- Insulates one soldered motor terminal and supports the wire where it leaves the joint.
- The terminal with its lead soldered on is about 1.2 mm across and 3 mm long. Datum: its root, where it bends 0.6 mm off the motor's end cap.
- The lead is 0.9 mm over its insulation and carries on in line with the terminal.
- A second terminal, also covered, has its root 10 mm away. The two lean toward each other by 15° each.
- Supply 2.7 to 2.9 V, bursts of about 0.5 A.
- The lead is soldered before the cover is closed over it.
- Production: 40 a year.

The cover has to pass over a finished solder joint and then grip it, which heat-shrink tube does. It is polyethylene, cut from the reel, slid along the lead and shrunk with hot air.

The length is 8 mm. Set 0.4 mm off the terminal's root, it covers the other 2.6 mm of terminal and 5.4 mm of lead, so the wire doesn't bend right at the solder.

Shrunk, it is 2.2 mm outside with a free bore of 1.16 mm, 0.04 mm under the terminal, which keeps it tight. The terminals lean inward, so the far ends of two such sleeves come closest; about 3.5 mm stays between them. The end edges are rounded by 0.2 mm.

CAD program (build123d, mm):

```python
"""Tag sleeve, as shrunk. z = 0 is its end nearest the motor, 0.4 mm beyond the terminal's root; +z runs along the terminal toward the lead."""

from build123d import *

TAG_D = 1.2
SHRINK_GRIP = 0.04
SLEEVE_ROUND = 0.2
TAG_SLEEVE_D = 2.2
TAG_SLEEVE_LENGTH = 8
UP = (Align.CENTER, Align.CENTER, Align.MIN)

with BuildPart() as sleeve:
    Cylinder(TAG_SLEEVE_D / 2, TAG_SLEEVE_LENGTH, align=UP)
    fillet(sleeve.edges().filter_by(GeomType.CIRCLE), SLEEVE_ROUND)
    Hole((TAG_D - SHRINK_GRIP) / 2)

result = sleeve.part
```
